One person has to reach a robot's battery from the side with hand tools. We need the removable cover in front of it. Take x from the middle of the pack, heights from the ground, and depth inward from the outer face.

Two posts behind the cover offer M4 threads at x ±147, heights 80.25 and 210.25. The floor plate's underside is at 47.5 and the top plate's upper face at 249.5. On that plate a fixed strip begins at depth 62 and must stay where it is, because a wall stands on it. The neighbouring covers meet this one at x ±159, with a seam of 1.

Battery leads come as close as depth 3. The cover also carries a rubber switch edge, held by M4 screws at x 0 and ±115, height 58, with a lead at each end, at x 130 and -130.

Build 100 a year. The cover must not drop when its last screw comes out.

Since the wall on the ledge cannot move, the hatch must come straight out sideways. Its top flange is therefore only 61 deep and ends 1 short of the fixed strip. All four screws are in the face, where a hand tool reaches them.

It is a folded sheet of 1.5 mm DC01, 317 wide, laser-cut. The top flange rests on the top plate and carries the hatch while the screws are taken out. A tab 28 deep passes 2 under the floor plate. It touches nothing there and only stiffens the lower edge; the two lower screws hold the foot to the posts. The tab has no screw, so nothing has to be undone from below.

The leads at depth 3 leave 1.5 behind the sheet, which rules out ribs or a second skin. The two folds stiffen it instead.

The four holes are 5.5 for M4, because the posts are welded and the bends vary. Three 4.5 holes take the switch edge. A 5 hole at each end lets in the lead from that end; both are used.

CAD program (CadQuery, mm):

```python
"""Battery hatch. z is the height from the ground; the outer face lies at y = -260, and depth runs from it toward +y."""

import cadquery as cq

skin = 1.5  # covers and doors
clearance = {2.5: 2.9, 3: 3.4, 4: 4.5, 5: 5.5, 6: 6.6, 8: 9}  # ISO 273, medium
width = 520
skirt_z = 44
ledge_z = 251
seam = 1  # between the base's panels
middle_x = 159
tab_w = 28  # bottom tabs
tab_gap, face_hole = 2, 5.5  # the tab passes this far under the floor plate, and the face holes leave room for coat and bends
neck_y = 198
side_strip_z = 58
strip_lead = 130
lead_d = 5
floor_t = 5
floor_z = skirt_z + skin + tab_gap + floor_t  # upper face of the floor plate
hatch_post_top, hatch_post_screw_x, hatch_post_screws = 238, 147, 130

hatch_mid = (floor_z + hatch_post_top) / 2
strip_screws = [(x, side_strip_z) for x in (-115, 0, 115)]
strip_leads = [(x, side_strip_z) for x in (-strip_lead, strip_lead)]
hatch_screws = [
    (side * hatch_post_screw_x, hatch_mid + up * hatch_post_screws / 2)
    for side in (-1, 1)
    for up in (-1, 1)
]

y = -width / 2
reach = neck_y + seam
bend = 2 * skin  # outside radius; the inside radius is skin

# Section of bent sheet
hatch = (
    cq.Workplane("YZ")
    .moveTo(-reach, ledge_z)
    .lineTo(y + bend, ledge_z)
    .tangentArcPoint((y, ledge_z - bend), relative=False)
    .lineTo(y, skirt_z + bend)
    .tangentArcPoint((y + bend, skirt_z), relative=False)
    .lineTo(y + tab_w, skirt_z)
    .lineTo(y + tab_w, skirt_z + skin)
    .lineTo(y + bend, skirt_z + skin)
    .tangentArcPoint((y + skin, skirt_z + bend), relative=False)
    .lineTo(y + skin, ledge_z - bend)
    .tangentArcPoint((y + bend, ledge_z - skin), relative=False)
    .lineTo(-reach, ledge_z - skin)
    .close()
    .extrude(middle_x - seam / 2, both=True)
)

# Holes in the outer face
face = cq.Workplane("XZ", origin=(0, y, 0))
hatch = (
    hatch.copyWorkplane(face)
    .pushPoints(strip_screws)
    .hole(clearance[4], skin)
    .copyWorkplane(face)
    .pushPoints(strip_leads)
    .hole(lead_d, skin)
    .copyWorkplane(face)
    .pushPoints(hatch_screws)
    .hole(face_hole, skin)
)

result = hatch
```
